Driven by air up to 8 bar in a 56 mm bore, this piston pushes a cone that opens a gripper's jaws, with up to 1,900 N over 16 mm. From its resting face as datum, a return spring 43.5 mm across seats at 6.5 mm, an adjustable stop meets its rim, at 15.5 mm, on a ring from 45 mm diameter outward, and the cone (16 mm bore, 6.5 mm thick there, held by a DIN 471 16 × 1 circlip) rests at 46.5 mm. Its rod runs in an 18 mm bush; a 9.96 mm rod slides through its own middle in a 10 × 2 O-ring and a 10 × 12 × 8 bush; and it carries a 2.5 mm O-ring, a 3 × 1.5 mm guide band and a 54 × 49 × 2.5 magnet. The yearly need is 150, each good for five million strokes.

I make piston and hollow rod in one piece, so the seal, the band and both sliding fits are turned true to each other in one chucking. The nose decides the alloy: it is 15.95 mm outside and bored to 12 mm for the bush, which leaves 1.6 mm under the circlip groove. I choose 7075-T6, hard anodised and polished for sliding.

The rod is 17.93 mm across. Its shoulder pushes the cone on about 36 mm², so 1,900 N gives 53 MPa; the circlip only holds the cone on.

The rim is 55.5 mm and never touches the bore, as the band guides it. The spring sinks 9 mm into a pocket between 24 and 45 mm diameter, which saves that much length. A 30 mm boss, 3 mm high, rests on the datum and leaves room behind the rim for the air to enter.

The model, in CadQuery:

```python
"""Spread piston."""

import math
import cadquery as cq

STROKE = 8
STROKE_MIN = 4
PISTON_STROKE = 16  # a cone of 1 : 1 on the diameter
TAPER = STROKE / PISTON_STROKE
STOP_TRAVEL = (STROKE - STROKE_MIN) / TAPER
HARD_COAT = 0.025  # sizes are as cut; half of the hard anodising grows outward, so it closes a bore or slot by this much
EDGE, LEAD_IN = 0.3, 0.5
HOUSING_L = 67
STEP_Z = 34.5
FRONT_BORE = 56
RING_L = 23
STOP_FLANGE_T = 5
STOP_DOME_L = 4
SPIGOT_L = RING_L - STOP_FLANGE_T - STOP_TRAVEL
RING_Z = HOUSING_L
HEAD_Z = RING_Z + RING_L
SPIGOT_Z = HEAD_Z - SPIGOT_L
PISTON_PLAY, PISTON_L = 0.5, 12.5
SEAL_AT = 1.3
SEAL_W = 3.3
SEAL_DEPTH = 2.2
BAND_AT, BAND_W, BAND_T, BAND_SIDE_PLAY = 5.5, 3, 1.5, 0.2
BAND_PLAY = 0.1 + 2 * HARD_COAT  # off the root of the groove; 0.1 is left between the coated bore and piston
MAGNET_AT = 9.5
MAGNET_WALL = 2.5
MAGNET_UNDER = 2
MAGNET_GLUE = 0.1
SMALL_W = 2.7
ROD_SEAL_D = 13.5
ROD_D = 10
ROD_HOLE = 10.2
ROD_SEAL_AT = 3
PARTITION_FLANGE = 3.5
SPREAD_BOSS_D, SPREAD_BOSS_L, SPREAD_HUB_D, SPREAD_POCKET, SPREAD_POCKET_DEPTH = 30, 3, 24, 45, 9
TUBE_D, TUBE_PLAY, BUSH_WALL, ROD_BUSH_L = 18, 0.07, 1, 8
NOSE_D = 16
NOSE_L = 9
NOSE_PLAY = 0.05
NOSE_GROOVE_D = 15.2
NOSE_GROOVE_W = 1.1
CLIP_Z = STEP_Z + PARTITION_FLANGE
SPREAD_FRONT_Z = CLIP_Z + SPREAD_BOSS_L + PISTON_L
STOP_Z = SPREAD_FRONT_Z + PISTON_STROKE  # at full stroke
STOP_L = SPIGOT_Z + STOP_DOME_L - STOP_Z
CONE_GAP = 0.5
CONE_SEAT = 6.5
CONE_Z = STOP_Z + STOP_L + CONE_GAP
SPREAD_L = CONE_Z + NOSE_L - CLIP_Z


def broken(contour):
    """A turned contour (diameter, height, chamfer) with its chamfers worked in; a chamfer is one size or (across, along)."""
    out = []
    for k, (d, z, *size) in enumerate(contour):
        if not size:
            out.append((d, z))
            continue
        across, along = size[0] if isinstance(size[0], tuple) else size * 2
        for d2, z2, *_ in (contour[k - 1], contour[(k + 1) % len(contour)]):
            out.append((d, z + math.copysign(along, z2 - z)) if d2 == d else (d + math.copysign(2 * across, d2 - d), z))
    return out


def half_section(contour):
    return cq.Workplane("XZ").polyline([(d / 2, z) for d, z in broken(contour)]).close()


def ring_section(inner, outer, start, length):
    return half_section([(inner, start), (outer, start), (outer, start + length), (inner, start + length)])


def spring_pocket(hub, wall, depth):
    """The room for a spring round a hub, down from z = 0."""
    return half_section(
        [(hub - 2 * EDGE, 0), (hub, -EDGE), (hub, -depth), (wall, -depth), (wall, -EDGE), (wall + 2 * EDGE, 0)]
    ).revolve()


def piston_rim(bore, back):
    """A piston's rim from its rear face to its front face, with the shoulder for its magnet."""
    d, shoulder = bore - PISTON_PLAY, bore - MAGNET_UNDER - 2 * MAGNET_WALL - MAGNET_GLUE
    return [(d, back, EDGE), (d, back + MAGNET_AT), (shoulder, back + MAGNET_AT), (shoulder, back + PISTON_L, EDGE)]


def piston_grooves(bore, back):
    """Root diameter, start and width of the grooves for the seal and the guide band."""
    return [(bore - 2 * SEAL_DEPTH, back + SEAL_AT, SEAL_W), (bore - 2 * BAND_T - BAND_PLAY, back + BAND_AT, BAND_W + BAND_SIDE_PLAY)]


def spread_piston_contour():
    front, tube, nose, seat = SPREAD_BOSS_L + PISTON_L, TUBE_D - TUBE_PLAY, NOSE_D - NOSE_PLAY, ROD_D + 2 * BUSH_WALL
    return [(ROD_HOLE, 0, LEAD_IN), (SPREAD_BOSS_D, 0, EDGE), (SPREAD_BOSS_D, SPREAD_BOSS_L), *piston_rim(FRONT_BORE, SPREAD_BOSS_L),
            (tube, front), (tube, CONE_Z - CLIP_Z), (nose, CONE_Z - CLIP_Z), (nose, SPREAD_L, LEAD_IN),
            (seat, SPREAD_L, EDGE), (seat, SPREAD_L - ROD_BUSH_L), (ROD_HOLE, SPREAD_L - ROD_BUSH_L)]


piston = half_section(spread_piston_contour()).revolve()
for root, start, width in piston_grooves(FRONT_BORE, SPREAD_BOSS_L):
    piston = piston.cut(ring_section(root, FRONT_BORE, start, width).revolve())
piston = (
    piston
    .cut(spring_pocket(SPREAD_HUB_D, SPREAD_POCKET, SPREAD_POCKET_DEPTH).translate((0, 0, SPREAD_FRONT_Z - CLIP_Z)))
    .cut(ring_section(ROD_D, ROD_SEAL_D, ROD_SEAL_AT, SMALL_W).revolve())
    .cut(ring_section(NOSE_GROOVE_D, NOSE_D, CONE_Z + CONE_SEAT - CLIP_Z, NOSE_GROOVE_W).revolve())
)

result = piston
```
